A toy drone's arms fold by hand and must click at both ends of their swing. This part makes the click, between a fixed hinge post and the arm turning round it.

- Post: 6.5 mm across here, with a 1.6 mm slot right across it. A 3.6 mm screw boss fills its centre.
- Arm: a round pocket, 13.9 mm across and 3 mm deep, with pairs of opposite V notches 0.4 mm deep and flanks of 28°. With the arm open against its stop, one pair lies 1.5° short of square to the post's slot. The arm would have to turn that much past the stop to bring it square, so the part presses the arm onto the stop. The folded end works the same way.
- One pair of notches reaches only from the pocket's top to half its depth. On front arms the part must catch in it; on rear arms it must pass it by. One part has to do both.
- Release: 2 to 4 N by hand, 45 mm from the axis, the same in both directions.
- 240,000 a year.

The part has to be spring and wearing surface at once, so it is acetal, injection moulded in one piece.

Two keys, 1.56 mm wide, sit in the post's slot and stop short of the screw boss. From the same side of the hub as each other, two mirrored leaves curve round to opposite lobes. Because they mirror, the release is alike both ways. Each leaf is free over about 60° and thins from 1.8 mm at its root to 1.1 mm at its tip, which spreads the bending.

The lobes reach 7.47 mm from the axis. Fully seated in the notches they would stand at 7.35, with 0.12 mm of preload. The arm's stop holds them 1.5° short of that, 0.17 mm along a 28° flank, which adds 0.09 mm: about 0.21 mm of preload remains at rest and presses the arm onto its stop. The pocket wall at 6.95 pushes the leaves in by 0.52 mm. They have 1.45 mm of room at their tips.

Each lobe is 1.4 mm high on a 3 mm ring. Fitted lobes up it catches the half-depth notches; turned over it passes under them. I estimate release at 0.14 N m, about 3 N at 45 mm, to be tested.

The part in build123d (millimetres):

```python
"""Detent ring. Keyed in the post. Two leaves that mirror each other press their lobes into the arm's notches, so it lets go at about 0.14 N m either way."""

import math
from build123d import *

BIG_BOSS = 3.6
POST_D = 6.6
POST_SLOT = 1.6
DETENT_H = 3
DETENT_HUB = 4.15
DETENT_R = 6.7
DETENT_POCKET = 6.95
DETENT_SPAN, DETENT_ROOT_T, DETENT_TIP_T, DETENT_PRELOAD, LOBE_R, LOBE_H = 60, 1.8, 1.1, 0.12, 0.7, 1.4
NOTCH_DEPTH = 0.4
ALONG_Z = Plane.XY.offset


def polar(radius, angle):
    return radius * math.cos(math.radians(angle)), radius * math.sin(math.radians(angle))


root, lobe = DETENT_R - DETENT_ROOT_T, DETENT_POCKET + NOTCH_DEPTH + DETENT_PRELOAD - LOBE_R
with BuildPart() as ring:
    with BuildSketch():
        with BuildLine():
            ThreePointArc(*(polar(DETENT_R, angle) for angle in (90, 45, 0)))
            Line(polar(DETENT_R, 0), polar(DETENT_R - DETENT_TIP_T, 0))
            ThreePointArc(polar(DETENT_R - DETENT_TIP_T, 0), polar(root + 0.28, DETENT_SPAN / 2), polar(root, DETENT_SPAN - 5))
            ThreePointArc(polar(root, DETENT_SPAN - 5), polar((root + DETENT_HUB) / 2, DETENT_SPAN), polar(DETENT_HUB - 0.05, DETENT_SPAN - 5))
            Polyline(polar(DETENT_HUB - 0.05, DETENT_SPAN - 5), (0, DETENT_HUB / 2), (0, DETENT_R))
        make_face()
        with Locations((DETENT_R - DETENT_TIP_T / 2, 0)):
            RectangleRounded(DETENT_TIP_T, 2 * LOBE_R, 0.3)
        mirror(about=Plane.YZ)
        Circle(DETENT_HUB)
        with BuildSketch(mode=Mode.SUBTRACT):
            Circle(POST_D / 2 + 0.03)
            Rectangle(POST_SLOT - 0.04, POST_D + 1, mode=Mode.SUBTRACT)
            Circle(BIG_BOSS / 2 + 0.25)
    extrude(amount=DETENT_H)
    with BuildSketch(ALONG_Z(DETENT_H)):
        with GridLocations(2 * lobe, 1, 2, 1):
            Circle(LOBE_R)
        Circle(DETENT_R - DETENT_TIP_T / 2, mode=Mode.SUBTRACT)
    extrude(amount=-LOBE_H)

result = ring.part
```
